This is the handle of an electric lock on a server cabinet. It lifts 33° out of a pocket in the case, then turns the spindle. Origin: spindle axis at the door's face; Y up, Z outwards.

- Pivot: 4 mm coiled spring pin, 4.05 mm as fitted, along X at Z 22, through two spindle ears, 15.5 mm over both at the root, 9.6 mm wide, rounded at 5 mm. The spindle's flange, at Z 16, stops the lift.
- Pocket: 28.4 mm wide at its mouth, floor at Z 11, open for the key core between Y −84.5 and −120.
- Key core: SFIC, plug axis at Y −104, face at Z 32; lobes 13.4 mm, the second 9.9 mm above the plug; 31.9 mm long.
- Behind the core, a 13.2 mm cam with a 10.3 mm radius tongue turns on a 3.95 mm journal. A catch holds the tongue; its 5.8 mm nose must be shielded from a wire.
- Loads: 100 N outwards or 96 N sideways on the end. The second is 11 N m about the spindle's axis, from which the lifted end stands 115 mm off.
- 20,000 a year.

Hands, a key core and a catch all meet in this part, so it is a ZA-8 zinc die casting with a powder coat. Only the core pocket, the cam's bearing and the pivot hole are machined.

It is 25.4 mm wide and ends in a curved finger tab at Y −142. The back is hollow, which leaves about 3 mm of metal at the crown. At the pivot two cheeks enclose the ears, with the pin tight in 4 mm holes, and the underside of the heel is cut at 33° so that it lands flat on the flange.

A boss carries the core in 13.5 mm lobes. Its floor, 3.7 mm thick, stays behind the core and bears the cam in a 4 mm hole, so a pull on the handle loads the floor and not the core. The boss's end is tapered to find the opening. A hood and two guards close the way to the catch's nose.

The part in FreeCAD (millimetres):

```python
"""Lever."""

from math import radians, sin, sqrt, tan

import FreeCAD as App
import Part
from FreeCAD import Vector

LIFT = 33
DRAFT, WALL, RIB = 1, 2.2, 1.6
WIDTH = 44.45
FOOT = -146
LEDGE = -127
FLOOR = 11
OVAL_TOP = -84.5
LEAD_ANGLE = 30
PIVOT, CROWN, CROWN_HALF, CROWN_SAG, BAND_SLOPE = 22, 32.5, 10, 1.3, 38
LEVER_HALF, LEVER_END, LEVER_TIP, LEVER_BACK, TAB_BACK, HOLLOW = 12.7, -129.6, -142, 24.5, 28.8, 29.4
HEEL_R, HEEL_Y = 14.6, -4
PIN_BORE = 4
CHEEK_R = 5
FORK_HALF = 7.9
PLUG_Y = -104
LOBE_SPAN = 9.9
FACE_D = 14.1
FACE_T = 2.3
CORE_L = 31.9
CORE_FACE = 32
CORE_Y, CORE_BACK, LOBE_BORE, BEZEL_R = PLUG_Y + LOBE_SPAN / 2, CORE_FACE - CORE_L, 13.5, 9.2
LOBES = [PLUG_Y, PLUG_Y + LOBE_SPAN]
CORE_FLOOR, BOSS_END, BOSS_R, BOSS_LEAD, LUG_Z = -3.1, -6.8, 8.5, 3.4, 24.3
LUG_PLAY = 0.3  # room for the core's lug to swing in behind the lever's shoulder
HOOD_Y, GUARD_X, GUARD_T, GUARD_Y = -114.6, 5.8, 2.6, -114
TONGUE_R = 10.3
TONGUE_W = 6.8
STUB_BORE = 4
FLANGE_TOP = 16
CATCH_FRONT = FLOOR - WALL - 0.3


def both_sides(side):
    """Corners (x, y, radius) of the right side, from the top down, and their mirror images."""
    return [(-x, y, r) for x, y, r in side] + side[::-1]


def outline(half, low, high, r_low, r_high):
    """A rectangle on the centre line, with one corner radius below and another above."""
    return both_sides([(half, high, r_high), (half, low, r_low)])


def rectangle(x, y, width, length):
    w, h = width / 2, length / 2
    return [(x - w, y + h, 0), (x - w, y - h, 0), (x + w, y - h, 0), (x + w, y + h, 0)]


def ring(corners, inset, z):
    """A wire at z round counterclockwise corners (x, y, radius), moved inward by the inset."""
    points = [Vector(x, y, z) for x, y, _ in corners]
    runs = []
    for i, (_, _, r) in enumerate(corners):
        p = points[i]
        a = (points[i - 1] - p).normalize()
        b = (points[(i + 1) % len(points)] - p).normalize()
        middle = (a + b).normalize()
        half = a.getAngle(b) / 2
        turn = 1 if b.cross(a).z > 0 else -1  # -1 at an inner corner
        p = p + middle * (turn * inset / sin(half))
        if r:
            r -= turn * inset
            reach = r / tan(half)
            runs.append([p + a * reach, p + middle * (r / sin(half) - r), p + b * reach])
        else:
            runs.append([p])
    edges = []
    for i, run in enumerate(runs):
        last = runs[i - 1][-1]
        if last.distanceToPoint(run[0]) > 1e-6:
            edges.append(Part.LineSegment(last, run[0]).toShape())
        if len(run) == 3:
            edges.append(Part.Arc(*run).toShape())
    return Part.Wire(edges)


def stadium(y, span, r, z):
    low, high = y - span / 2, y + span / 2
    a, b = Vector(r, high, z), Vector(-r, high, z)
    c, d = Vector(-r, low, z), Vector(r, low, z)
    return Part.Wire([
        Part.Arc(a, Vector(0, high + r, z), b).toShape(),
        Part.LineSegment(b, c).toShape(),
        Part.Arc(c, Vector(0, low - r, z), d).toShape(),
        Part.LineSegment(d, a).toShape(),
    ])


def drafted(corners, z0, z1, draft=DRAFT):
    """Extrudes an outline from z0 to z1; it narrows on the way."""
    inset = abs(z1 - z0) * tan(radians(draft))
    return Part.makeLoft([ring(corners, 0, z0), ring(corners, inset, z1)], True, True)


def drafted_stadium(r, z0, z1, draft=DRAFT):
    """A stadium round both lobes from z0 to z1; it narrows on the way."""
    inset = abs(z1 - z0) * tan(radians(draft))
    wires = [stadium(CORE_Y, LOBE_SPAN, r, z0), stadium(CORE_Y, LOBE_SPAN, r - inset, z1)]
    return Part.makeLoft(wires, True, True)


def drafted_circle(y, d, z0, z1, draft=DRAFT, seam=0):
    """A circle on the centre line from z0 to z1; it narrows on the way. The seam is an angle from +x."""
    base, height = Vector(0, y, min(z0, z1)), abs(z1 - z0)
    if draft:
        radii = [d / 2, d / 2 - height * tan(radians(draft))]
        if z1 < z0:
            radii.reverse()
        solid = Part.makeCone(radii[0], radii[1], height, base)
    else:
        solid = Part.makeCylinder(d / 2, height, base)
    solid.rotate(base, Vector(0, 0, 1), seam)
    return solid


def prism(points, way):
    return Part.Face(Part.makePolygon([*points, points[0]])).extrude(way)


def side_prism(points, half):
    """A profile of (y, z) points, extruded to both sides of the centre line."""
    return prism([Vector(-half, y, z) for y, z in points], Vector(2 * half, 0, 0))


def cross_edges(solid):
    """The edges that run across the centre line."""
    return [e for e in solid.Edges if abs(e.CenterOfMass.x) < 0.01]


def top_edges(solid):
    top = solid.BoundBox.ZMax
    return [e for e in solid.Edges if e.CenterOfMass.z > top - 0.01]


def core_pocket():
    """SFIC pocket: lobes of 13.5 and a recess for the face."""
    p = drafted_stadium(FACE_D / 2 + 0.55, CROWN + 1, CORE_FACE - 0.6, 5)
    for lobe, seam in zip(LOBES, (90, -90)):  # the seams lie where the lobes overlap
        p = p.fuse(drafted_circle(lobe, LOBE_BORE, CORE_FACE - FACE_T, CORE_FLOOR, 0, seam))
        p = p.fuse(drafted_circle(lobe, FACE_D + 0.2, CORE_FACE - FACE_T, CORE_FACE, 0, seam))
    return p.removeSplitter()


r, edge = CROWN - PIVOT, CROWN - PIVOT - CROWN_SAG
band, heel = edge - 3 * tan(radians(BAND_SLOPE)), (PIVOT - FLANGE_TOP) / sin(radians(LIFT))


def section(y):
    left, right = Vector(-CROWN_HALF, y, PIVOT + edge), Vector(CROWN_HALF, y, PIVOT + edge)
    crown = Part.Arc(left, Vector(0, y, PIVOT + r), right).toShape()
    rest = Part.makePolygon([
        right,
        Vector(CROWN_HALF + 3, y, PIVOT + band),
        Vector(CROWN_HALF + 3, y, PIVOT),
        Vector(-CROWN_HALF - 3, y, PIVOT),
        Vector(-CROWN_HALF - 3, y, PIVOT + band),
        left,
    ])
    return Part.Face(Part.Wire([crown, *rest.Edges]))


p = section(0).extrude(Vector(0, LEDGE, 0))
p = p.fuse(section(0).revolve(Vector(0, 0, PIVOT), Vector(-1, 0, 0), 180))  # round heel
# the finger tab curves down
p = p.fuse(section(LEDGE).revolve(Vector(0, LEDGE, CROWN - 80), Vector(1, 0, 0), 15))
p = p.fuse(
    Part.makeBox(2 * CROWN_HALF + 6, 10, PIVOT - FLANGE_TOP, Vector(-CROWN_HALF - 3, -10, FLANGE_TOP))
)

plan = outline(LEVER_HALF, LEVER_END + 0.6, LEVER_HALF, 0, LEVER_HALF)
# the end with the tab starts just below the tab's back, where the draft has already taken this much
tab_z = TAB_BACK - 1
taken = (tab_z - LEVER_BACK) * tan(radians(DRAFT))
tab = both_sides([
    (LEVER_HALF - taken, LEDGE, 0),
    (LEVER_HALF - taken, LEVER_END + taken, 0.4 - taken),
    (CROWN_HALF - taken, LEVER_END + taken, taken),
    (CROWN_HALF - taken, LEVER_TIP + taken, 5 - taken),
])
block = drafted(plan, LEVER_BACK, CROWN + 1).fuse(drafted(tab, tab_z, CROWN + 1))
block = block.fuse(drafted(plan, LEVER_BACK, FLANGE_TOP)).removeSplitter()
p = p.common(block)

# underside; the slope under the heel lies on the spindle when lifted
side = [
    (FOOT, TAB_BACK),
    (LEVER_END + 0.7, TAB_BACK),
    (LEVER_END + 1.2, LEVER_BACK),
    (-CHEEK_R - 0.8, LEVER_BACK),
    (-CHEEK_R, PIVOT - CHEEK_R),
    (heel - CHEEK_R / tan(radians(LIFT)), PIVOT - CHEEK_R),
    (heel + 20, PIVOT + 20 * tan(radians(LIFT))),
    (FOOT, 40),
]
underside = side_prism(side, WIDTH)
lowest = [e for e in cross_edges(underside) if e.CenterOfMass.z < PIVOT - CHEEK_R + 0.01]
p = p.common(underside.makeFillet(CHEEK_R - 0.2, lowest))

# the heel's corners are domed
start, shoulder = Vector(0, FOOT, PIVOT), Vector(0, HEEL_Y, PIVOT + HEEL_R)
end = Vector(0, HEEL_Y + HEEL_R, PIVOT)
dome = Part.Wire([
    *Part.makePolygon([end, start, Vector(0, FOOT, PIVOT + HEEL_R), shoulder]).Edges,
    Part.Arc(
        shoulder, Vector(0, HEEL_Y + HEEL_R / sqrt(2), PIVOT + HEEL_R / sqrt(2)), end
    ).toShape(),
])
p = p.common(Part.Face(dome).revolve(Vector(0, 0, PIVOT), Vector(0, 1, 0), 360))

# the cheeks are bevelled to clear the pocket as the lifted lever turns
bevel = prism(
    [
        Vector(LEVER_HALF + 0.3, -LEVER_HALF, PIVOT + 1.5),
        Vector(LEVER_HALF - 1.3, -LEVER_HALF, FLANGE_TOP),
        Vector(LEVER_HALF + 0.3, -LEVER_HALF, FLANGE_TOP),
    ],
    Vector(0, 2 * LEVER_HALF, 0),
)
p = p.cut(bevel).cut(bevel.mirror(Vector(0, 0, 0), Vector(1, 0, 0)))

# room for the spindle's ears
ears = drafted(outline(FORK_HALF, -12, 7.6, 1, 1.6), FLANGE_TOP, HOLLOW + 1)
ears_box = Part.makeBox(WIDTH, 30, 30, Vector(-WIDTH / 2, -22, HOLLOW - 30))
p = p.cut(ears.common(ears_box.makeFillet(7, cross_edges(ears_box))))

# hollow back, whose walls thicken toward the pivot
side = [
    (FORK_HALF - 0.6, -8.5, 0),
    (LEVER_HALF - 2.1, OVAL_TOP, 0),
    (LEVER_HALF - 2.1, LEDGE + 0.8, 1.5),
]
room = drafted(both_sides(side), LEVER_BACK, HOLLOW, 2)
p = p.cut(room.makeFillet(0.8, top_edges(room)))

p = p.fuse(drafted_stadium(BOSS_R + 0.35, HOLLOW, BOSS_END + BOSS_LEAD, 0.6))
lead_r = BOSS_R + 0.35 - (HOLLOW - BOSS_END - BOSS_LEAD) * tan(radians(0.6))
p = p.fuse(drafted_stadium(lead_r, BOSS_END + BOSS_LEAD, BOSS_END, LEAD_ANGLE))
# the boss is sloped to pass the catch when the key has freed it
p = p.cut(
    side_prism(
        [(PLUG_Y - 5.4, BOSS_END), (PLUG_Y - 9, BOSS_END + 16), (PLUG_Y - 9, BOSS_END)], LEVER_HALF
    )
)

# a hood over the pocket's notch and a guard on each side of the catch's nose, against a wire
hood = drafted_circle(HOOD_Y, 2 * BOSS_R + 0.6, HOLLOW, FLOOR + 0.3, seam=90)
hood = hood.cut(drafted_circle(HOOD_Y, 2 * (BOSS_R - RIB), FLOOR + 0.3, HOLLOW, seam=90))
for x in (-GUARD_X, GUARD_X):
    guard = rectangle(x, GUARD_Y + 2.8, GUARD_T + 0.4, 6)
    hood = hood.fuse(drafted(guard, HOLLOW, CORE_BACK + 0.5, 0.6))
hood = hood.cut(
    side_prism(
        [(GUARD_Y - 0.5, CORE_BACK), (GUARD_Y + 3.5, CORE_BACK), (GUARD_Y - 0.5, CATCH_FRONT - 1)], WIDTH
    )
)
p = p.fuse(hood)

bezel = drafted_stadium(BEZEL_R, CROWN - 2, CROWN + 0.4, 8)
p = p.fuse(bezel.makeFillet(0.4, top_edges(bezel)))
p = p.cut(core_pocket())

# room for the tongue's swing, the catch and the core's lug
swing_room = drafted_circle(PLUG_Y, 2 * TONGUE_R + 0.8, BOSS_END, CORE_BACK).common(
    drafted(rectangle(-20, PLUG_Y, 40, 40), BOSS_END, CORE_BACK)
)
swing_room = swing_room.fuse(drafted(rectangle(0, PLUG_Y - 8, TONGUE_W + 0.2, 8), BOSS_END, 4.5, 0.6))
swing_room = swing_room.fuse(drafted(rectangle(-7, CORE_Y, 8, 4.6), BOSS_END, LUG_Z + LUG_PLAY, 0.6))
# the lead-in goes on where the wall is cut short
swing_room = swing_room.fuse(
    prism(
        [
            Vector(-BOSS_R - 0.5, CORE_Y, CORE_BACK),
            Vector(-BOSS_R + 1.1, CORE_Y, CORE_BACK),
            Vector(-BOSS_R - 0.5, CORE_Y, CORE_BACK + 3),
        ],
        Vector(0, -LOBE_SPAN, 0),
    )
)
for lobe in LOBES:  # the floor, which stays and bears the core cam
    swing_room = swing_room.cut(drafted_circle(lobe, LOBE_BORE - 1.5, CORE_FLOOR, BOSS_END, 2))
p = p.cut(swing_room)

p = p.cut(drafted_circle(PLUG_Y, STUB_BORE, CORE_FLOOR, BOSS_END, 0))
p = p.cut(Part.makeCylinder(PIN_BORE / 2, WIDTH, Vector(-WIDTH / 2, 0, PIVOT), Vector(1, 0, 0)))

result = p.removeSplitter()
Part.show(result)
```
